At each end of a conveyor a slat chain turns back round this wheel, which only guides it; the drive is elsewhere. The chain is of acetal. Its hinge knuckles are 13 mm in diameter, 42 wide and 38.1 apart, and their pins must run 43 mm from the wheel's axis. The slats' inner faces lie 3 mm outside the line from pin to pin. The wheel is pressed onto a shaft knurled to 25.08 mm, between side plates 90 mm apart. It turns at up to 110 rpm, dry, and a jammed chain pulls on it with 2,500 N. There are two on a machine, 60 a year.

Since it drives nothing, the wheel needs no teeth: the knuckles roll onto a plain tread. Its diameter follows from the pins, 2 × 43 − 13 = 73 mm.

A 6 mm flange at each end keeps the chain in line. The 44 mm between them gives the knuckles 1 mm on each side. The flanges are 80 mm across. Midway between two pins the slat comes closest, at √(43² − 19.05²) + 3 = 41.5 mm from the axis, so it clears the flange by 1.5.

Acetal runs dry, and is turned and bored from bar. Against a chain of acetal it is not the best pair, for where the two slide they wear each other and can squeak. A knuckle slides on the tread only while its link folds through 26.3°, or 0.46 rad: 6.5 × 0.46 = 3 mm as it comes on, and as much as it leaves. The tread must still be looked at for wear when the machine is serviced. The width of 56 mm spreads a jam load over the bore at 2,500 / (25 × 56) = 1.8 MPa, far below what acetal bears. A 0.5 mm lead-in at both ends of the bore starts the shaft straight.

The model, in CadQuery:

```python
"""End wheel."""

import cadquery as cq

LEAD_IN = 0.5
CHAIN_Z = 802
KNUCKLE_D = 13
PIN_DROP = 7
WHEEL_Z = 752
WHEEL_W, WHEEL_BORE = 56, 25
WHEEL_PITCH_R = CHAIN_Z - PIN_DROP - WHEEL_Z

tread = 2 * WHEEL_PITCH_R - KNUCKLE_D

# bored blank at rim diameter, with a lead-in at each end
wheel = (
    cq.Workplane("XY")
    .cylinder(WHEEL_W, (tread + 7) / 2)
    .faces(">Z")
    .workplane()
    .hole(WHEEL_BORE)
    .faces("|Z")
    .edges()
    .chamfer(LEAD_IN)
)

# tread turned down between the two 6 mm rims
groove = (
    cq.Workplane("XY", origin=(0, 0, -WHEEL_W / 2 + 6))
    .circle(tread / 2 + 7)
    .circle(tread / 2)
    .extrude(WHEEL_W - 12)
)

result = wheel.cut(groove)
```
